A carriage straddles a square rail with two legs, and a guide half is fixed inside each. Two are used per unit, 600 a year, and one part number must serve left and right. Datum: the axis of a 14 mm hole in the leg, level with the rail's centre.

- Legs: inner faces 31 mm apart, 9.5 mm thick, reaching 22.5 mm ahead of and behind the datum. Ceiling 18.5 mm above, leg ends 20 mm below.
- An M3 screw comes through the leg 15.5 mm below the datum and stands 6.5 mm inside it.
- Rail: 25 mm square, 1.5 mm corners, midway between the legs. Play 0.1 mm.
- At full stroke the rail ends 10.5 mm behind the datum. Its end must not scrape or catch.
- Another part stands 31.5 mm behind.
- Load: 60 N vertical on each half. Dry, 0.3 m/s, up to 45 °C.

The rail's end passes through this guide on every long stroke, so only the part that always stays on the rail may bear. The shell runs from 22.5 mm ahead to 30.5 mm behind the datum. Its rear 17 mm are the bearing land, and everything ahead of it is relieved by 0.4 mm.

It is acetal, milled from plate in two set-ups, and runs dry on aluminium. The shell is 8 mm thick and 36.8 mm high, with a channel 25.1 mm high. Its 2.95 mm wall leaves 25.1 mm between the two halves as well. Each half touches the rail's top on a strip about 3.5 mm wide and 15 mm long, so 60 N presses with 1.1 MPa. A 2 mm taper at the rear leads the rail in.

A 13.92 mm boss, 5.5 mm long, fits the leg's hole and takes the sliding forces, so the M3 screw only holds the shell in. There is a screw hole above and one below, so the same piece turned over fits the other leg.

The height of 36.8 mm leaves 0.1 mm under the ceiling, either way up. A shell 37 mm high would have no gap there: both would be 18.5 mm above the datum. The boss can give way by only 0.04 mm, and at 45 °C the acetal outgrows the leg by as much, so a shell milled slightly too high would not go in.

The part in OpenSCAD (millimetres):

```openscad
// Slider shell. Half of the sleeve round the profile (the rail), lying with its leg side on z = 0.
// The datum is the z axis, x points to the rear, and y is vertical. Its boss locates it in the leg,
// and one shape serves both sides.

$fn = 96;
eps = 0.01;

LEAD = 0.5;  // the channel's rear taper opens by this much on each flank
BREAK = 0.3;  // broken edges and small lead-ins
PILOT_PLAY = 0.08;  // a spigot is this much under its bore
PROFILE_SIDE = 25;
SLIDE_PLAY = 0.1;  // shells are milled to suit the profile's extrusion run
SLIDE_RELIEF = 0.4;  // where they must not bear
KEY_LEAD = 2;
SHELL_W = 31;
SHELL_H = 36.8;  // the height leaves 0.1 under the ceiling, either way up
SHELL_T = 8;
SHELL_TAIL = 8;  // behind the legs
SHELL_LAND = 17;  // only the rear of each shell bears
SHELL_RELIEF_R = 2.5;
SHELL_SCREW = 3;
SHELL_SCREW_DROP = 15.5;
SHELL_BOSS_D = 14;
SHELL_BOSS = 5.5;
LEG_L = 45;

SHELL_FRONT = -LEG_L / 2;
SHELL_REAR = LEG_L / 2 + SHELL_TAIL;
SHELL_WALL = (SHELL_W - PROFILE_SIDE - SLIDE_PLAY) / 2;
SHELL_SCREWS = [[0, -SHELL_SCREW_DROP], [0, SHELL_SCREW_DROP]];
SHELL_CHANNEL = PROFILE_SIDE + SLIDE_PLAY;

function mirrored_y(corners) =
    [for (i = [len(corners) - 1 : -1 : 0]) [corners[i].x, -corners[i].y]];

// A rectangle from its limits, with rounded corners if radius is given.
module oblong(x0, x1, y0, y1, radius = 0) {
    translate([x0 + radius, y0 + radius])
        offset(r = radius)
            square([x1 - x0 - 2 * radius, y1 - y0 - 2 * radius]);
}

// One flank of the shell's channel, with a lead-in at the rear, where the profile enters.
function shell_flank(y = SHELL_CHANNEL / 2) = [
    [SHELL_FRONT - eps, y],
    [SHELL_REAR - KEY_LEAD, y],
    [SHELL_REAR, y + LEAD],
    [SHELL_REAR + eps, y + LEAD]
];

module shell_relief() {
    y = SHELL_CHANNEL / 2 + SLIDE_RELIEF;
    oblong(SHELL_FRONT - LEG_L, SHELL_REAR - SHELL_LAND, -y, y, SHELL_RELIEF_R);
}

module shell_boss() {
    r = (SHELL_BOSS_D - PILOT_PLAY) / 2;
    rotate_extrude()
        polygon([
            [0, -SHELL_BOSS],
            [r - BREAK, -SHELL_BOSS],
            [r, BREAK - SHELL_BOSS],
            [r, eps],
            [0, eps]
        ]);
}

module shell() {
    difference() {
        union() {
            linear_extrude(SHELL_T)
                oblong(SHELL_FRONT, SHELL_REAR, -SHELL_H / 2, SHELL_H / 2);
            shell_boss();
        }

        translate([0, 0, SHELL_WALL])
            linear_extrude(SHELL_T)
                polygon(concat(shell_flank(), mirrored_y(shell_flank())));

        // the profile's end passes here without touching
        translate([0, 0, SHELL_WALL - SLIDE_RELIEF])
            linear_extrude(SHELL_T)
                shell_relief();

        for (p = SHELL_SCREWS)
            translate([p.x, p.y, -eps])
                cylinder(h = SHELL_T + 2 * eps, d = SHELL_SCREW);
    }
}

shell();
```
